The first two layers of a transformer's primary winding end 10 mm short of the coil's top and bottom, and this part fills that margin, so that supports outside can press on the turns. From the leg's centre, the barrier inside it has its faces at 164.3 mm front and rear and 93.5 mm at the sides, with 41 mm corners, and the two layers build out 14.2 mm from there. At the bottom the winding's start, 19 mm wide and 6 mm thick, runs against the barrier's left side, turns down on edge from 90.5 mm forward of centre and leaves between 100.5 and 119.5 mm; four supports at front and rear press each coil end with about 1.5 kN apiece and are clamped up before the coil is varnished and baked, the insulation system is rated 220 °C, and 2400 are needed a year.

Left empty, the margin would give the end turns nothing to rest on when the coil is clamped. The collar is a ring 10 mm high with a 14.2 mm wall, the same thickness as the two layers that it supports.

It is made of aramid paper strip 10 mm wide, laid in tight as the coil is wound. The supports press on it before the varnish has set, so it must be firm while dry; a soft felt would flatten and let the end turns go slack. The strip is dense, suits 220 °C and follows the large rounded shape without a mould, and the varnish then bonds its turns. The inner 7 mm is laid in lengths that stop at both ends of the notch.

The winding's start has to pass through it. A notch in the inner face, 31 mm long and 7 mm deep, gives the bend and the 6 mm thick strips 1 mm of clearance. Outside it 7.2 mm of wall remains, so the ring is not cut through. The notch is on the side of the coil, away from the supports at front and rear.

Both ends of the coil use the same ring. The notch is idle at the top, but the winder has only one kind to handle.

The part in FreeCAD (millimetres):

```python
"""Inner primary collar."""

import FreeCAD as App
import Part
from FreeCAD import Vector

RELIEF = 1
LEG = 110
STACK = 152
WRAP_THICK = 0.5
MARGIN = 10
TUBE_PLAY, TUBE_RADIUS = 1, 4
WEDGE_HEEL = 6
WEDGE_TIP = 1
PACKING = 3
DUCT = 10
LAYER_SHEET = 0.8
PRIMARY_STRIP = (9.5, 2)
SIX_TURNS, SEVEN_TURNS, PRIMARY_BUILD = 9.2, 11.2, 15  # sections of the foil and half a primary, with the aramid between their layers
SHIELD_THICK = 0.3
SEAM_THICK = 0.5
BAND_THICK = 1
COIL_BUILD = (
    ("tube", PACKING + WEDGE_HEEL + WEDGE_TIP, TUBE_PLAY, 2.5),
    ("inner secondary", DUCT, 0, SIX_TURNS),
    ("secondary sheet", 0, 0, LAYER_SHEET),
    ("middle secondary", DUCT, 0, SIX_TURNS),
    ("middle sheet", 0, 0, LAYER_SHEET),
    ("outer secondary", DUCT, 0, SEVEN_TURNS),
    ("inner barrier", DUCT, 0, 1.5),
    ("shield", 0, 0, SHIELD_THICK),
    ("outer barrier", SEAM_THICK + SHIELD_THICK, 0, 1.5),
    ("inner primary", 0, 0, PRIMARY_BUILD - LAYER_SHEET),
    ("primary sheet", 0, 0, LAYER_SHEET),
    ("outer primary", DUCT, 0, PRIMARY_BUILD),
    ("band", 0, 0, BAND_THICK),
)
TAIL_X, TAIL_RADIUS, TAIL_WIDTH, TAIL_THICK = 110, 10, 2 * PRIMARY_STRIP[0], 3 * PRIMARY_STRIP[1]  # the primary's start, bent down on edge


def coil_layers():
    x, y, radius, layers = STACK / 2 + WRAP_THICK, LEG / 2 + WRAP_THICK, TUBE_RADIUS - TUBE_PLAY, {}
    for name, duct, side, wall in COIL_BUILD:
        x, y, radius = x + duct, y + side, radius + side
        layers[name] = (x, y, radius, wall)  # inside half sizes and corner radius
        x, y, radius = x + wall, y + wall, radius + wall
    return layers


LAYER = coil_layers()
TAIL_Y = -LAYER["inner primary"][1]


def rounded_block(length, width, height, radius, x=0):
    """A block centred on (x, 0, 0), with its upright edges rounded."""
    block = Part.makeBox(length, width, height, Vector(x - length / 2, -width / 2, -height / 2))
    return block.makeFillet(radius, [e for e in block.Edges if e.BoundBox.ZLength > height / 2])


def coil_layer(name, height, lift=0):
    """A ring of the coil's build; lift brings its front forward."""
    x, y, radius, wall = LAYER[name]
    outside = rounded_block(2 * (x + wall) + lift, 2 * (y + wall), height, radius + wall, lift / 2)
    return outside.cut(rounded_block(2 * x, 2 * y, height, radius))


# the way out for the start tail
length, width = TAIL_WIDTH + TAIL_RADIUS + 2 * RELIEF, 2 * (TAIL_THICK + RELIEF)
way_out = Part.makeBox(
    length, width, MARGIN,
    Vector(TAIL_X - TAIL_RADIUS / 2 - length / 2, TAIL_Y - width / 2, -MARGIN / 2),
)

result = coil_layer("inner primary", MARGIN).cut(way_out)
Part.show(result)
```
